Please design the front left post of a small outdoor stand on which a delivery drone waits. Take the post's bottom, front, outer corner as datum.

- A rail, 42 wide and 36 mm high, lies on top of the post, flush with its outer and front faces. The rail's top must be 368 mm above the ground.
- A front sill, 24 thick and 36 mm high, butts against the inner face, flush with the front.
- A side sill of the same section butts against the rear face, from 9 to 33 mm inward of the outer face.

All three are softwood. The post carries a quarter of the loaded aircraft, 35 N, and perhaps 300 N when somebody leans on the stand. It stands in rain on wet ground. We need 60 a year.

The rail's top at 368 mm less its 36 mm height leaves a post 332 mm long. Pine, 42 x 36 mm, matches the rail's width and is cheap to saw and replace. Even 300 N presses it with only 300 / 1512 = 0.2 MPa, so the section is set by room for screws, not by strength. Even painted, plain pine wouldn't last here, though: its end grain stands on wet ground, where paint doesn't keep the water out, and would rot within a few years. So the post is cut to length from pine of this section that is pressure-treated for ground contact, and its sawn ends and holes are brushed with preservative, which dries before painting and assembly. The copper in such preservatives eats zinc plating, so all three screws are to be stainless steel.

Both sills are screwed through the post into their ends. Those two holes are 4.5 mm, countersunk for 4 mm wood screws. One runs inward 13 mm above the ground and the other rearward at 23 mm, so the holes cross with 5.5 mm of wood between them. The rail's screw comes down from above into a 3 mm pilot hole, 25 mm deep, which keeps the end grain from splitting.

CAD program (build123d, mm):

```python
"""Stand post port, the front left one. The origin is the post's middle; x points outward, y rearward and z up.
The datum, the bottom, front, outer corner, is at (21, -18, -166).
Pine, pressure-treated for ground contact; sawn ends and holes are brushed with preservative before painting."""

from build123d import *

STAND_X, STAND_FRONT, STAND_BACK, STAND_TOP, TIMBER_W, TIMBER_T, SILL_T, LIP_T = 192, -264, 170, 368, 42, 36, 24, 16
DOWN = (0, 0, -1)
AFT = (0, 1, 0)
FORE = (0, -1, 0)
FOOTED = (Align.CENTER, Align.CENTER, Align.MIN)
SIDES = (1, -1)  # port, starboard


def facing(at, way, x=None):
    return Location(Plane(origin=at, x_dir=x, z_dir=way))


def boss(at, way, d, length, mode=Mode.ADD):
    with Locations(facing(at, way)):
        Cylinder(d / 2, length, align=FOOTED, mode=mode)


def bore(at, way, d, length):
    boss(at, way, d, length, Mode.SUBTRACT)


def sink(at, way, d):
    """A 90 degree countersink."""
    with Locations(facing(at, way)):
        Cone(d / 2, 0, d / 2, align=FOOTED, mode=Mode.SUBTRACT)


POST_X, POST_TOP, SILL_H = STAND_X - TIMBER_W / 2, STAND_TOP - TIMBER_T, 36
FRONT_POST_Y, REAR_POST_Y = STAND_FRONT + TIMBER_T / 2, STAND_BACK - TIMBER_T / 2
STAND_END, BEAM_TOP, LIP_Z, BACK_SILL_Y = STAND_BACK + TIMBER_W, 358, 358, STAND_BACK - TIMBER_T - SILL_T
TIMBERS = {  # the port copy's corners
    "Front leg": ((STAND_X - TIMBER_W, STAND_FRONT, 0), (STAND_X, STAND_FRONT + TIMBER_T, POST_TOP)),
    "Rear leg": ((STAND_X - TIMBER_W, STAND_BACK - TIMBER_T, 0), (STAND_X, STAND_BACK, POST_TOP)),
    "Top rail": ((STAND_X - TIMBER_W, STAND_FRONT, POST_TOP), (STAND_X, STAND_BACK, STAND_TOP)),
    "Side lip": ((STAND_X, STAND_FRONT, LIP_Z - 20), (STAND_X + LIP_T, STAND_END, LIP_Z + 20)),
    "Back beam": ((-STAND_X, STAND_BACK, BEAM_TOP - TIMBER_W), (STAND_X, STAND_END, BEAM_TOP)),
    "Back lip": ((-STAND_X, STAND_END - 20, BEAM_TOP), (STAND_X, STAND_END, BEAM_TOP + 32)),
    "Front sill": ((TIMBER_W - STAND_X, STAND_FRONT, 0), (STAND_X - TIMBER_W, STAND_FRONT + SILL_T, SILL_H)),
    "Side sill": ((POST_X - SILL_T / 2, STAND_FRONT + TIMBER_T, 0), (POST_X + SILL_T / 2, BACK_SILL_Y, SILL_H)),
    "Back sill": ((-STAND_X, BACK_SILL_Y, 0), (STAND_X, BACK_SILL_Y + SILL_T, TIMBER_W))}
STAND_SCREWS = [  # port side: head, direction, diameter, length, the timbers that it joins
    ((POST_X, FRONT_POST_Y, STAND_TOP), DOWN, 4, 60, ("Top rail", "Front leg")),
    ((POST_X, REAR_POST_Y, STAND_TOP), DOWN, 4, 60, ("Top rail", "Rear leg")),
    ((POST_X - 9, STAND_END, 345), FORE, 4, 70, ("Back beam", "Top rail")),
    ((STAND_X, STAND_FRONT + SILL_T / 2, 13), (-1, 0, 0), 4, 70, ("Front leg", "Front sill")),
    ((POST_X, STAND_FRONT, 23), AFT, 4, 60, ("Front leg", "Side sill")),
    ((POST_X, STAND_BACK, 23), FORE, 4, 80, ("Rear leg", "Back sill", "Side sill")),
    ((120, STAND_END - 10, BEAM_TOP + 32), DOWN, 3, 50, ("Back lip", "Back beam")),
    ((STAND_X + LIP_T, -205, LIP_Z), (-1, 0, 0), 3, 35, ("Side lip", "Top rail")),
    ((STAND_X + LIP_T, 160, LIP_Z), (-1, 0, 0), 3, 35, ("Side lip", "Top rail"))]


def timber_middle(name, side=1):
    low, high = map(Vector, TIMBERS[name])
    return Vector(side * (low.X + high.X) / 2, (low.Y + high.Y) / 2, (low.Z + high.Z) / 2)


def timber_size(name):
    return Vector(TIMBERS[name][1]) - Vector(TIMBERS[name][0])


def timber_holes(name, side=1):
    """Mouth, direction, diameter, depth and countersink of each screw hole, about the timber's middle."""
    found, size = [], timber_size(name)
    for hand in SIDES if timber_middle(name).X == 0 else (side,):
        for (x, y, z), (i, j, k), d, length, through in STAND_SCREWS:
            if name in through:
                way = Vector(hand * i, j, k)
                head, deep = Vector(hand * x, y, z) - timber_middle(name, side), abs(size.dot(way))
                lead = -deep / 2 - head.dot(way)
                last = name == through[-1]
                found.append((head + way * lead, way, 0.75 * d if last else d + 0.5, length - lead + 1 if last else deep, 2 * d if name == through[0] else 0))
    return found


name = "Front leg"
side = 1

with BuildPart() as part:
    Box(*timber_size(name))
    for at, way, d, deep, head in timber_holes(name, side):
        bore(at, way, d, deep)
        if head:
            sink(at, way, head)

result = part.part
```
